- Purpose: the operator turns it to set how hard two discs brake the sewing thread.
- It runs on a fixed steel stem with an M6 x 1 thread. Measured from the head's side face, the thread runs from 22 to 40 mm out.
- A coil spring, 10 mm outside and 8.4 inside, pushes outward on the knob with about 3 N. Its outer end is 25 mm out at the normal setting.
- During trimming the spring's other end moves 1 mm toward the knob.
- A thread guard begins 22 mm above the stem's axis.
- Turned by finger and thumb many times a day, in lint.
- Quantity: 200 a year.

With only 3 N on the thread, strength plays no part. The knob has to feel good, turn smoothly and stay clean. Acetal runs dry on a steel thread and does not rust. At 200 a year it is turned from bar and tapped, as a mould would not pay.

It is 22 mm across, which gives finger and thumb a hold and leaves 11 mm to the guard above. The flat inner face covers the 10 mm spring completely, so no separate washer is needed.

The M6 thread goes right through the 18 mm length. At the normal setting 15 mm of it is engaged, and the stem's end lies 3 mm inside the knob, where it cannot scratch a finger. One turn moves the spring by 1 mm, which is fine enough for a setting by feel. The outer edge has a 1.5 mm chamfer, the inner one 0.5.

The model, in build123d:

```python
"""Tension knob. z runs outward from its inner face, which lies 25 mm out from the head's side face at the normal setting."""

from build123d import *

def outline(points):
    """A closed sketch through (x, y) or (x, y, corner radius)."""
    with BuildSketch() as sketch:
        corners = [point[:2] for point in points]
        area = sum(a[0] * b[1] - b[0] * a[1] for a, b in zip(corners, corners[1:] + corners[:1]))
        Polygon(*(corners if area > 0 else corners[::-1]), align=None)
        for x, y, radius in (point for point in points if len(point) == 3):
            fillet(sketch.vertices().sort_by_distance((x, y, 0))[0], radius)
    return sketch.sketch


def turned(profile, mode=Mode.ADD):
    """Revolves (radius, z) points about z."""
    revolve(Plane.XZ * outline(profile), Axis.Z, mode=mode)


with BuildPart() as knob:
    turned([(3, 0), (10.5, 0), (11, 0.5), (11, 16.5), (9.5, 18), (3, 18)])

result = knob.part
```
